This part closes the front of an electric cylinder, guides its 30 mm rod and locates it in a bracket with a 45 mm hole (3 mm chamfer) and M5 bolts on a 42 mm square. The barrel behind it is 51 mm square; its end face is the datum, with a 41 mm seat 3.5 mm deep, M5 threads on the same square and a 3.3 mm clocking hole 8.5 mm to the left of the axis, seen from the rod's outer end, and 22 mm below it, and hollow screws with heads 7.5 by 16 mm and M5 shanks 14 mm long join barrel, part and bracket. It houses a rod bush (30 x 34 x 20 mm), a wiper (30 x 38 x 5 mm), a ball oiler (5 x 6 mm) reached from above and a rubber stop ring (36.9 x 30.8 x 6 mm) that needs 3 mm of free squeeze and can pass on 5 kN; the halls are dusty, and 800 are needed a year.

Boss, bores and spigot share the rod's axis, so I turn the part from both ends of 6061-T6 square bar, 52 mm across, and paint it with the boss, spigot, bores and joint faces masked: the spigot's 0.05 mm of play has no room for paint.

A boss 45 mm across and 22 mm long enters the bracket; its 2 mm root radius clears the bracket's chamfer. The wiper's groove and most of the bush lie inside the boss, so the plate behind needs only 20 mm. There the oiler feeds a 5 mm wide grease groove behind the bush.

A spigot of 40.95 by 3 mm centres the part in the barrel, and a 3 mm pin only clocks it. The spigot is recessed 3 mm for the stop ring, which leaves 3 mm of rubber proud.

The screw heads sink into 8 mm counterbores 17.5 mm deep, 1.5 mm below the bracket face. The 2.5 mm floor leaves 11.5 mm of shank for the barrel. The wall beside each counterbore is only 1 mm, the thinnest place in the part.

CAD program (build123d, mm):

```python
"""Front cover. z = 0 is its bracket face, and z points to the barrel, whose end face lies at z = 20; y is up."""

import math
from build123d import *

SIDE = 52
CORNER_R = 3
BOLT_PITCH = 42
COVER_T = 20
LEAD_IN = 0.5
EDGE = 0.3
PILOT_PLAY, PRESS = 0.05, 0.02
REAM_STOCK, REAM_ROOM = 0.2, 0.5
MILL_POINT, JIG_POINT = 140, 118  # angles of the drills
SPIGOT_L = 3
SEAT_D = 41
DOWEL_D = 3
DOWEL_SUNK = 5
DOWEL_AT = (8.5, -22)
CLEARANCE = {2.5: 2.9, 3: 3.4, 4: 4.5, 5: 5.5}
BODY_THREAD = 5
BODY_BORE_D, BODY_BORE_L = 8, 17.5
BOSS_D, BOSS_L, BOSS_EDGE_R, BOSS_ROOT_R = 45, 22, 1, 2
LIP_D, LIP_L = 35, 2
WIPER_D, WIPER_L = 38, 5
BUSH_D, BUSH_L = 34, 20  # wrapped bush 30 x 34 x 20 in an H7 seat
ROD_WAY_D = 31
GREASE_W = 5
OILER_D, OILER_L, OILER_BACK = 5, 6, 5.5  # DIN 3410 F ball oiler, set back from the barrel
OIL_WAY_D = 2
BUFFER_D = 37
BUFFER_SUNK = 3
WIPER_Z = LIP_L - BOSS_L
BUSH_END = WIPER_Z + WIPER_L + LEAD_IN + BUSH_L
COVER_OILER_Z = COVER_T - OILER_BACK
COVER_BORE = [(LIP_D + 2 * EDGE, -BOSS_L), (LIP_D, EDGE - BOSS_L), (LIP_D, WIPER_Z + WIPER_L), (BUSH_D, WIPER_Z + WIPER_L + 1),
              (BUSH_D, BUSH_END), (ROD_WAY_D, BUSH_END), (ROD_WAY_D, COVER_T + SPIGOT_L)]


def grid(width, height):
    """The four corners of a centred rectangle."""
    return [(sx * width / 2, sy * height / 2) for sx, sy in ((1, 1), (-1, 1), (-1, -1), (1, -1))]


BOLTS = grid(BOLT_PITCH, BOLT_PITCH)


def turned(outline, bore=0):
    """Half section between an outline and a plain bore, to revolve about z; with bore None the outline closes on itself."""
    closing = [] if bore is None else [(bore, outline[-1][1]), (bore, outline[0][1])]
    with BuildSketch(Plane.XZ) as section:
        with BuildLine():
            Polyline(*[(d / 2, z) for d, z in [*outline, *closing]], close=True)
        make_face()
    return section.sketch


def band(outer, inner, z, width):
    """Half section of a plain ring or groove."""
    return turned([(outer, z), (outer, z + width)], inner)


def spigot(d, root, way):
    """Outline of a centring spigot, from its tip to its root."""
    tip = root + way * SPIGOT_L
    return [(d - PILOT_PLAY - 2 * LEAD_IN, tip), (d - PILOT_PLAY, tip - way * LEAD_IN), (d - PILOT_PLAY, root)]


def buffer_recess(tip, way):
    """Outline of the buffer's recess in a spigot that points that way."""
    return [(BUFFER_D + 2 * EDGE, tip), (BUFFER_D, tip - way * EDGE), (BUFFER_D, tip - way * BUFFER_SUNK), (ROD_WAY_D, tip - way * BUFFER_SUNK)]


def drilled(d, depth, thread=0, thread_depth=0, angle=MILL_POINT):
    """A drilled hole with its point, going down from z = 0, and its thread at the major diameter."""
    mouth = [(thread, 0), (thread, -thread_depth), (d, -thread_depth)] if thread else [(d, 0)]
    with BuildPart() as hole:
        revolve(turned([(0, 0), *mouth, (d, -depth), (0, -depth - d / 2 / math.tan(math.radians(angle / 2)))], None), Axis.Z)
    return hole.part


def reamed(d, depth):
    """A blind hole that grips a pin or plug of that diameter."""
    return drilled(d - REAM_STOCK, depth + REAM_ROOM, d - PRESS, depth, JIG_POINT)


def rear(z, places):
    """Places on a face that looks to the barrel."""
    return [Location((x, y, z)) for x, y in places]


def front(z, places):
    """Places on a face that looks to the bracket."""
    return [Location((x, y, z), (180, 0, 0)) for x, y in places]


def radial(angle, r, z, across=0):
    """A place on a face that looks outward: angle 90 is the top, 0 the +x side."""
    return Rot(0, 0, angle - 90) * Location((across, r, z), (-90, 0, 0))


with BuildPart() as cover:
    with BuildSketch():
        RectangleRounded(SIDE, SIDE, CORNER_R)
    extrude(amount=COVER_T)
    with BuildSketch():
        Circle(BOSS_D / 2)
    extrude(amount=-BOSS_L)
    fillet(cover.edges().filter_by(GeomType.CIRCLE).group_by(SortBy.RADIUS)[-1].sort_by(Axis.Z)[-1], BOSS_ROOT_R)
    fillet(cover.edges().sort_by(Axis.Z)[0], BOSS_EDGE_R)
    revolve(turned(spigot(SEAT_D, COVER_T, 1)), Axis.Z)
    revolve(turned(COVER_BORE), Axis.Z, mode=Mode.SUBTRACT)
    revolve(turned(buffer_recess(COVER_T + SPIGOT_L, 1)), Axis.Z, mode=Mode.SUBTRACT)
    revolve(band(WIPER_D, 0, WIPER_Z, WIPER_L), Axis.Z, mode=Mode.SUBTRACT)
    revolve(band(BUSH_D, 0, COVER_OILER_Z - GREASE_W / 2, GREASE_W), Axis.Z, mode=Mode.SUBTRACT)
    with Locations(*front(0, BOLTS)):
        CounterBoreHole(CLEARANCE[BODY_THREAD] / 2, BODY_BORE_D / 2, BODY_BORE_L)
    with Locations(radial(90, SIDE / 2, COVER_OILER_Z)):
        add(reamed(OILER_D, OILER_L), mode=Mode.SUBTRACT)
        Hole(OIL_WAY_D / 2, SIDE / 2)
    with Locations(*rear(COVER_T, [DOWEL_AT])):
        add(reamed(DOWEL_D, DOWEL_SUNK), mode=Mode.SUBTRACT)

result = cover.part
```
